- Joins the suction and pressure hoses of a peristaltic rinse pump. At 1.5 bar, water must return from pressure to suction. When the pump stands, water must pass from suction to pressure.
- Two press-in valve cartridges do this, each 8 mm in diameter and 14 mm long; one opens at 1.5 bar, the other at 0.02 bar.
- Hose connectors and plugs have M10 x 1 studs, 8 mm long. Connector heads are 16.2 mm across corners. Each line needs one connector on either side.
- Mounts on the pump's flat rear wall. Datum: the wall's middle at bench level. M4 holes at x ±21, z 115. The wall spans x ±78; a cable gland occupies it up to z 60.
- Rinse water at 1.2 l/min, through hoses of 4.8 mm bore.
- Cartridges must be replaceable, and pressure mustn't push them out.
- 200 a year.

Two lines and two valves fit in one drilled block. At 200 a year it is milled from polypropylene plate, which water doesn't attack and which needs no coating.

It measures 60 x 24 x 58 mm. Suction crosses at z 130 and pressure at z 100, each a 7 mm gallery drilled from both ends, wider than the hose's 4.8 mm. At 30 mm apart, the 16.2 mm connector heads clear each other.

Two upright bores at x ±9 start from the underside, cross the pressure line and reach the suction line. Each cartridge is pressed 0.1 mm tight into its 7.9 mm bore against a shoulder at z 122. Line pressure acts from below, so it pushes the cartridge on to that shoulder. Plugs close the bores underneath, where new cartridges go in. A worn cartridge has to be driven out from above, where 8.5 mm of solid block over the suction line would bar the way. So two M10 x 1 holes lead from the top at x ±9 down into the suction line, each closed by a further plug; through them a 4.8 mm pin pushes the cartridges out below.

The mounting holes pass between the two lines, with over 5 mm of wall to every thread and bore.

CAD program (CadQuery, mm):

```python
"""Bypass block. About its face on the pump's rear wall. Suction and pressure line pass through it. Between them one cartridge relieves the pump at 1.5 bar, and one lets water pass from suction to pressure when it stands."""

import cadquery as cq

SIDES = (-1, 1)
BARB = 10.0
BARB_PITCH = 1.0
CLEAR = {2.5: 2.9, 3: 3.4, 4: 4.5, 5: 5.5, 6: 6.6, 8: 9}
BYPASS_HALF, BYPASS_T, BYPASS_Z, SUCTION_Z, PRESSURE_Z, BYPASS_SCREWS = 30, 24, (84, 142), 130, 100, ((-21, 115), (21, 115))
GALLERY_D, BARB_DEPTH, VALVE_CARTRIDGE, CARTRIDGE_SEAT_Z, CARTRIDGE_WAY, CARTRIDGES = 7, 10, (8, 14), 122, 5, {"Relief valve": -9, "Check valve": 9}


def holes(body, plane, points, d, depth):
    """Blind holes from the plane, along its normal, or against it if depth is negative."""
    return body.copyWorkplane(plane).pushPoints(points).circle(d / 2).cutBlind(depth)


def tapped(body, plane, points, way, size, depth, pitch):
    """Blind threads, with the tap drill two pitches deeper."""
    body = holes(body, plane, points, size, way * depth)
    return holes(body, plane, points, round(size - pitch, 2), way * (depth + 2 * pitch))


CARTRIDGE_SEAT = VALVE_CARTRIDGE[0] - 0.1

y, low = BYPASS_T / 2, BYPASS_Z[0]
lines, shafts = [(y, SUCTION_Z), (y, PRESSURE_Z)], [(x, y) for x in CARTRIDGES.values()]
bottom = cq.Workplane("XY", origin=(0, 0, low))
top = cq.Workplane("XY", origin=(0, 0, BYPASS_Z[1]))

part = bottom.center(0, y).rect(2 * BYPASS_HALF, BYPASS_T).extrude(BYPASS_Z[1] - low)
part = holes(part, cq.Workplane("YZ", origin=(-BYPASS_HALF, 0, 0)), lines, GALLERY_D, 2 * BYPASS_HALF)
for s in SIDES:
    end = cq.Workplane("YZ", origin=(s * BYPASS_HALF, 0, 0))
    part = tapped(part, end, lines, -s, BARB, BARB_DEPTH, BARB_PITCH)
part = tapped(part, bottom, shafts, 1, BARB, BARB_DEPTH, BARB_PITCH)
part = tapped(part, top, shafts, -1, BARB, BARB_DEPTH, BARB_PITCH)  # through these a pin drives worn cartridges out
part = holes(part, bottom, shafts, CARTRIDGE_SEAT, CARTRIDGE_SEAT_Z - low)
part = holes(part, bottom, shafts, CARTRIDGE_WAY, SUCTION_Z - low)
part = holes(part, cq.Workplane("XZ"), BYPASS_SCREWS, CLEAR[4], -BYPASS_T)

result = part
```
